In the magazine of a packing cell, card blanks stand on edge and travel slowly toward a gate; this part steers their upper rear edges over the last half metre or so. It is carried only at its gate end, by a flat vertical stainless plate that backs its last 141 mm and is 79 mm high. The two are welded together, with the rail's lower edge 8 mm above the plate's. The blanks' edges run parallel to that plate, 11 mm in front of it. Operators drop in handfuls of blanks from the far end, where they may arrive 15 mm out of line and push sideways with 50 N. One is needed per cell, 12 a year, for a dry hall with paper dust.

Card rubs along this rail all day, so bare 304 stainless suits it: there is no paint to wear off. It is a strip 40 mm high and 8 mm thick, which leaves 3 mm between its face and the blanks.

The rail is 575 mm long, so 434 mm stands free of the plate. A 50 N push at the tip gives 50 x 434 = 21.7 N m. On a section modulus of 40 x 8² / 6 = 427 mm³ that is 51 MPa, and the tip moves about 4 mm and springs back.

The last 70 mm is bent away from the blanks by 22 mm, more than the 15 mm misalignment, so it gathers them in. The strip is laser-cut and bent once, with a 16 mm inside radius. Hands pass its free tip with every load of blanks, and sharp, square corners there would cut them. So the tip's upper and lower corners are rounded to 10 mm in the laser cut, and all edges are broken by 0.5 mm.

The model, in CadQuery:

```python
"""Top guide rail. x runs toward the gate and is 0 at the rail's gate end; z runs up from its lower edge.
y = 0 is the middle of its thickness: the plate lies against y = 4, and the blanks pass on the -y side."""

import math

import cadquery as cq

TOP_RAIL_L = 575
RAIL_H = 40
FAR_RAIL_T = 8
TIP_R, EDGE_BREAK = 10, 0.5  # hands pass the free tip

length = TOP_RAIL_L
LEAD_L, LEAD_RISE = 70, 22  # the free end bends away from the blanks
BEND_R = 2 * FAR_RAIL_T  # inside the bend

half = FAR_RAIL_T / 2
angle = math.atan2(LEAD_RISE, LEAD_L)
across_x, across_y = half * math.sin(angle), half * math.cos(angle)
miter = half * math.tan(angle / 2)
inside = (LEAD_L - length + miter, half)
outside = (LEAD_L - length - miter, -half)

rail = (
    cq.Workplane("XY")
    .polyline([
        (0, -half),
        (0, half),
        inside,
        (-length + across_x, LEAD_RISE + across_y),
        (-length - across_x, LEAD_RISE - across_y),
        outside,
    ])
    .close()
    .extrude(RAIL_H)
)

# the bend
rail = rail.edges(cq.selectors.NearestToPointSelector((*inside, RAIL_H / 2))).fillet(BEND_R)
rail = rail.edges(cq.selectors.NearestToPointSelector((*outside, RAIL_H / 2))).fillet(BEND_R + FAR_RAIL_T)

rail = rail.faces("<X").edges("not |Z").fillet(TIP_R)
rail = rail.edges("|X or >X").chamfer(EDGE_BREAK)  # from the long edges it runs on round the bend and the tip

result = rail
```
